Two links guide the lifting carriage of a pallet truck, each swinging 44 degrees between 16 mm shoulder screws 172 mm apart, with shoulders 16 mm long, and pushing with up to 2 kN. One of them must also report both ends of the lift: inductive sensors with a 4 mm range look at its flat side from about 1 mm, placed 75 mm from the fixed screw and 11.5 degrees beyond the link's centre line at each end of its swing. The joints should run without grease for years, and 400 links are needed a year.

For 2 kN almost any steel bar is strong enough, so the joints and the sensors set the sizes. The link is 15 mm thick, which leaves 1 mm of play on the 16 mm shoulders and room for bushes 15 mm long. Dry composite bushes then see 2,000/(16 x 15) = 8 MPa. They are pressed into reamed 18 mm holes.

At the end of the swing a sensor's middle lies 75 x sin 11.5 = 15 mm from the link's centre line. A width of 36 mm carries the edge 3 mm past it, so the sensor switches surely before the link stops.

The shape is a plain bar with round ends, laser-cut from S355, which the sensors see well. It is the same on both faces and at both ends, so it can't be fitted wrongly.

CAD program (CadQuery, mm):

```python
"""Upper link."""

import cadquery as cq

CRANK_LONG = 172
LINK_T = 15
LINK_R = 18
PIN_D = 16
LEAD_IN = 0.5


link = (
    cq.Workplane("XY")
    .center(CRANK_LONG / 2, 0)
    .slot2D(CRANK_LONG + 2 * LINK_R, 2 * LINK_R)
    .extrude(LINK_T)
)

# Reamed holes with a lead-in at both ends
link = (
    link.faces(">Z")
    .workplane(origin=(0, 0, 0))
    .pushPoints([(0, 0), (CRANK_LONG, 0)])
    .hole(PIN_D + 2)
    .edges("%CIRCLE")
    .edges(cq.selectors.RadiusNthSelector(0))
    .chamfer(LEAD_IN)
)

result = link
```
